- A lifting deck has a slot, open at its front edge, so that it can slide off past a fixed mast. This part closes the slot ahead of the mast and comes off first.
- Datum: deck's underside and the robot's middle; y runs astern from the drive axle, mm.
- Deck: 10 thick, front edge at y −430, bowed to R1200, top edge broken by 1. Slot 97 wide.
- Under the deck, beside the slot: a recess 5 deep, out to x ±70.3 and astern to y −403.2, corners R10.3.
- Deck holes, countersunk from above for M4: (±59, −416).
- Mast: 92 x 46, corners R14, centred at y −386. The deck travels 60 up and down along it and must not touch.
- Load: a hand or knee, 200 N at mid-span. Carts don't reach it.
- Disinfectant wipes; 200 a year.

The gate should look like a piece of the deck and yet hang from it, so it is full thickness in the slot and half thickness at its ends. The two ears are 5 mm thick, reach out to 70 mm under the deck, and carry M4 threads. The screws come from above, and nobody has to reach beneath.

Round the mast it keeps 2.5 mm all along, as the deck slides past. That leaves a band of about 18 mm ahead of the mast. With 200 N in the middle of the 118 mm between the screws it sees 5.9 Nm, or about 19 MPa, so aluminium is plenty. In the recess it has 0.3 mm of play.

I mill it from an offcut of thicker 6061 plate, because steps and bowed edge then come from one clamping, and 200 small pieces don't repay a tool. The front edge follows the deck's bow and chamfer, and it is powder-coated together with the deck so that the colour matches.

The model, in build123d:

```python
"""Deck gate."""

import math
from build123d import *

SIDES = (1, -1)  # the robot's left, then its right
UP = (0, 0, 1)
HIGH = (Align.CENTER, Align.CENTER, Align.MAX)
HALF_W, HALF_L, CORNER_R, BOW_R = 312, 454.5, 140, 1100
DECK_W, DECK_L, DECK_T, DECK_R, DECK_BOW = 600, 860, 10, 120, 1200
DECK_PLAY, GATE_Y, GATE_HALF, GATE_LAP, GATE_R, GATE_PLAY = 2.5, -403.5, 70, 5, 10, 0.3  # a gate ahead of the mast lets the deck come off
GATE_SCREWS = [(s * 59, -416) for s in SIDES]
MAST_W = 92
MAST_D = 46
MAST_R = 14
MAST_Y = -386


def lifted(points, z):
    return [(x, y, z) for x, y in points]


def drilled(d, depth):
    Cylinder(d / 2, depth, align=HIGH, mode=Mode.SUBTRACT)


def plan_path(inset, end=0, half_w=HALF_W, half_l=HALF_L, corner=CORNER_R, bow=BOW_R):
    """The front half of the body's outline, from the left side round to the right."""
    x = half_w - corner
    angle = math.asin(x / (bow - corner))
    y = half_l - bow + (bow - corner) * math.cos(angle)
    side, r = half_w - inset, corner - inset
    join = (x + r * math.sin(angle), -y - r * math.cos(angle))
    with BuildLine() as path:
        Line((side, -end), (side, -y))
        RadiusArc((side, -y), join, r)
        ThreePointArc(join, (0, inset - half_l), (-join[0], join[1]))
        RadiusArc((-join[0], join[1]), (-side, -y), r)
        Line((-side, -y), (-side, -end))
    return path.wire()


def plan(inset, *sizes):
    front = plan_path(inset, 0, *sizes)
    with BuildSketch() as outline:
        with BuildLine():
            add(front)
            mirror(about=Plane.XZ)
        make_face()
    return outline.sketch


def mast_outline(out):
    with BuildSketch() as flat:
        RectangleRounded(MAST_W + 2 * out, MAST_D + 2 * out, MAST_R + out)
    return flat.sketch


DECK_SLOT_HALF = MAST_W / 2 + DECK_PLAY


def deck_outline():
    return plan(0, DECK_W / 2, DECK_L / 2, DECK_R, DECK_BOW)


def deck_blank():
    outline = deck_outline()
    with BuildPart() as blank:
        extrude(outline, amount=DECK_T, dir=UP)
        chamfer(blank.edges().group_by(Axis.Z)[-1], 1)
    return blank.part


def open_ahead(half, y, r, length):
    """A recess with round corners, which runs out ahead from y."""
    with BuildSketch() as flat:
        with Locations((0, y)):
            RectangleRounded(2 * half, length, r, align=(Align.CENTER, Align.MAX))
    return flat.sketch


def gate_lap(out):
    return open_ahead(GATE_HALF + out, GATE_Y + out, GATE_R + out, GATE_HALF)


def gate_outline():
    lap, deck, mast = gate_lap(0), deck_outline(), mast_outline(DECK_PLAY)
    with BuildSketch() as flat:
        add(lap)
        add(deck, mode=Mode.INTERSECT)
        with Locations((0, MAST_Y)):
            add(mast, mode=Mode.SUBTRACT)
    return flat.sketch


def gate_ears():
    """Where the gate is thinned, to lie under the deck."""
    width = 30
    with BuildSketch() as flat:
        with Locations(*[(s * (DECK_SLOT_HALF - GATE_PLAY + width / 2), y) for s, (_, y) in zip(SIDES, GATE_SCREWS)]):
            Rectangle(width, 2 * width)
    return flat.sketch


blank, outline, ears = deck_blank(), gate_outline(), gate_ears()
with BuildPart() as gate:
    add(blank)
    extrude(outline, amount=DECK_T, dir=UP, mode=Mode.INTERSECT)
    extrude(Plane.XY.offset(GATE_LAP) * ears, amount=DECK_T, dir=UP, mode=Mode.SUBTRACT)
    with Locations(*lifted(GATE_SCREWS, GATE_LAP)):
        drilled(4, GATE_LAP)

result = gate.part
```
